- Holds one left-hand corner of a condenser coil to the side wall of an outdoor air conditioner.
- Datum: the wall's inner face, the front face of the coil's mounting ear, and the level of its screw.
- The ear is screwed on from behind with one M4, 44.8 mm from the wall. The bracket lies against the ear's front face.
- The coil weighs about 6.5 kg with its pipes and hangs on four corners. Allow for only two of them carrying: 32 N each, downward.
- Room: 21 mm ahead of the ear. Behind it, the coil's own frame begins 16.8 mm from the wall.
- Outdoor air with rain and damp.
- 4,000 a year, two in each unit.

The screw stands 44.8 mm out from the wall and is driven from behind, so the bracket needs a plate facing the ear and a leg along the wall. One bend in 2 mm galvanised sheet gives both. It is laser cut, spot-welded to the wall and powder coated with the case.

The plate is 40 mm high and stands on edge to the weight. At the wall it sees 32 x 44.8 = 1430 N mm on a section of 2 x 40² / 6 = 533 mm³, or 2.7 MPa. It goes on 10 mm past the screw, which leaves enough sheet round the 5.4 mm hole for a clinch nut. The nut's body sits on the front, so the ear lies flat on the plate.

The leg is 18 mm long and turns back along the wall. It is only 2 mm thick there, well clear of the coil's frame.

The model, in build123d:

```python
"""Left coil bracket."""

from build123d import *

SHEET = 1.2  # every bend has an inside radius of one thickness
WELD_FLANGE = 18
NUT_LAND = 10
NUT_HOLE = 5.4
WIDTH = 508
HALF = WIDTH / 2
INNER = HALF - SHEET
COND_SCREW_XS = (-208, 222)
COND_BRACKET_H = 40
COND_BRACKET_T = 2


def facing(y):
    """The plane at y as seen from the front: x and z across it, its normal forward."""
    return Plane.XZ.offset(-y)


def flange(plane, edge, where, length, span, t=SHEET, ear=0):
    """A square bend and its leg at an edge (left, right, low, high) of a sheet that lies on the plane.
    where: the leg's outer face; length: outside, negative against the normal; ear: how far the leg overhangs its bend."""
    way, along = (plane.x_dir, plane.y_dir) if edge in ("left", "right") else (plane.y_dir, plane.x_dir)
    out = way * (1 if edge in ("right", "high") else -1)
    rise = plane.z_dir * (1 if length > 0 else -1)
    centre = plane.origin + way * where + along * sum(span) / 2 + plane.z_dir * t / 2 + rise * 1.5 * t - out * 2 * t
    section, half = Plane(centre, out, out.cross(rise)), (span[1] - span[0]) / 2
    with BuildPart() as part:
        with BuildSketch(section):
            Circle(2 * t)
            Circle(t, mode=Mode.SUBTRACT)
            Rectangle(3 * t, 3 * t, align=(Align.MIN, Align.MAX), mode=Mode.INTERSECT)
        extrude(amount=half, both=True)
        with BuildSketch(section), Locations((t, 0)):
            Rectangle(t, abs(length) - 2 * t, align=Align.MIN)
        extrude(amount=half + ear, both=True)
    return part.part


def panel(plane, u, v, t=SHEET, ear=0, openings=(), **flanges):
    """A sheet on the plane, u and v from outside to outside, with the outlines of its openings. Each flange is a length, or (length, from, to)."""
    flat_u = (u[0] + 2 * t * ("left" in flanges), u[1] - 2 * t * ("right" in flanges))
    flat_v = (v[0] + 2 * t * ("low" in flanges), v[1] - 2 * t * ("high" in flanges))
    edges = {"left": (u[0], flat_v), "right": (u[1], flat_v), "low": (v[0], flat_u), "high": (v[1], flat_u)}
    sizes = {edge: (size[0], size[1:]) if isinstance(size, tuple) else (size, edges[edge][1]) for edge, size in flanges.items()}
    with BuildSketch() as blank, Locations((flat_u[0], flat_v[0])):
        Rectangle(flat_u[1] - flat_u[0], flat_v[1] - flat_v[0], align=Align.MIN)
    with BuildPart() as part:
        extrude(plane * Face(blank.face().outer_wire(), openings), amount=t, dir=plane.z_dir, clean=False)
        if flanges:
            add([flange(plane, edge, edges[edge][0], *size, t, ear) for edge, size in sizes.items()], clean=not openings)
    return part.part


def pierce(plane, points, d, t=SHEET):
    """Cuts round holes through the sheet on the plane, in the piece that is being built."""
    with BuildSketch(plane) as holes, Locations(*points):
        Circle(d / 2)
    extrude(holes.sketch, amount=t, mode=Mode.SUBTRACT)


screw_x = COND_SCREW_XS[0]

reach = INNER - abs(screw_x)
with BuildPart() as part:
    add(panel(facing(0), (0, reach + NUT_LAND), (-COND_BRACKET_H / 2, COND_BRACKET_H / 2), COND_BRACKET_T, left=-WELD_FLANGE))
    pierce(facing(0), [(reach, 0)], NUT_HOLE, COND_BRACKET_T)

result = part.part
```
